Each drive wheel of an indoor robot moves up and down on a pair of these rods. Heights are from the top face of the axle carrier, at mid travel.
- Carrier: a seat of 12.03 mm bore, 12 mm deep, with a 6.6 mm hole through its floor for access from below.
- Guide block: from 19 to 109 mm, with two linear ball bushings for a 12 mm shaft.
- A 5 mm rubber washer lies on top of the block. An end washer, 18 mm across with a 6.4 mm hole, must meet it after 10 mm of downward travel.
- Bending at the lower bushing: 7 N·m.
- Balls run on the surface for the life of the robot.
- Needed: 1,200 a year.

Balls would mark a soft surface, so I take hardened and ground shafting. Its diameter is finished as bought; the lathe only faces, chamfers and taps the ends.

The length follows from the stack: 12 in the seat, 109 to the top of the block, 5 of rubber and 10 of travel make 136 mm. The rod's end face thus sets the travel by itself, and the fitter has nothing to adjust.

Bending gives 7,000 / (π × 12³/32) = 41 N/mm², which is low for this steel.

Both ends have an M6 thread, 13 mm deep in a hole drilled to 17 mm. One end is pulled down into the seat and the other holds the end washer. The ends are alike, so the rod can't be fitted the wrong way round. Chamfers of 0.8 mm lead it into the bushings without pushing balls out.

CAD program (CadQuery, mm):

```python
"""Guide rod. Z = 0 is its lower end, 12 mm below the top face of the carrier; the heights among the constants are from the floor."""

import cadquery as cq

SLAB = 4
FLOOR_Z = 100
FLOOR_TOP = FLOOR_Z + SLAB
TYRE_D = 140
AXLE_Z = TYRE_D / 2
TRAVEL = 10
ROD_D = 12
ROD_SEAT = 12
CARRIER_SIZE = (25, 104, 30)
CARRIER_TOP = AXLE_Z + CARRIER_SIZE[2] / 2
GUIDE_SIZE = (30, 128, 90)
GUIDE_TOP = FLOOR_TOP + GUIDE_SIZE[2]
STOP_T = 5
ROD_CHAMFER = 0.8
ROD_L = GUIDE_TOP + STOP_T + TRAVEL - (CARRIER_TOP - ROD_SEAT)
PITCH = {3: 0.5, 4: 0.7, 5: 0.8, 6: 1}
ROD_THREAD = (13, 17)


def blind(d, depths):
    """Tapped hole that goes up into the metal from Z = 0, with the drill's run-on and point."""
    core, (depth, core_depth) = d - PITCH[d], depths
    profile = [(0, 0), (d / 2, 0), (d / 2, depth), (core / 2, depth), (core / 2, core_depth), (0, core_depth + 0.3 * core)]
    return cq.Workplane("XZ").polyline(profile).close().revolve(360, (0, 0), (0, 1))


hole = blind(6, ROD_THREAD)

rod = (
    cq.Workplane("XY")
    .circle(ROD_D / 2)
    .extrude(ROD_L)
    .edges("%CIRCLE")
    .chamfer(ROD_CHAMFER)
    .cut(hole)
    .cut(hole.mirror("XY").translate((0, 0, ROD_L)))
)

result = rod
```
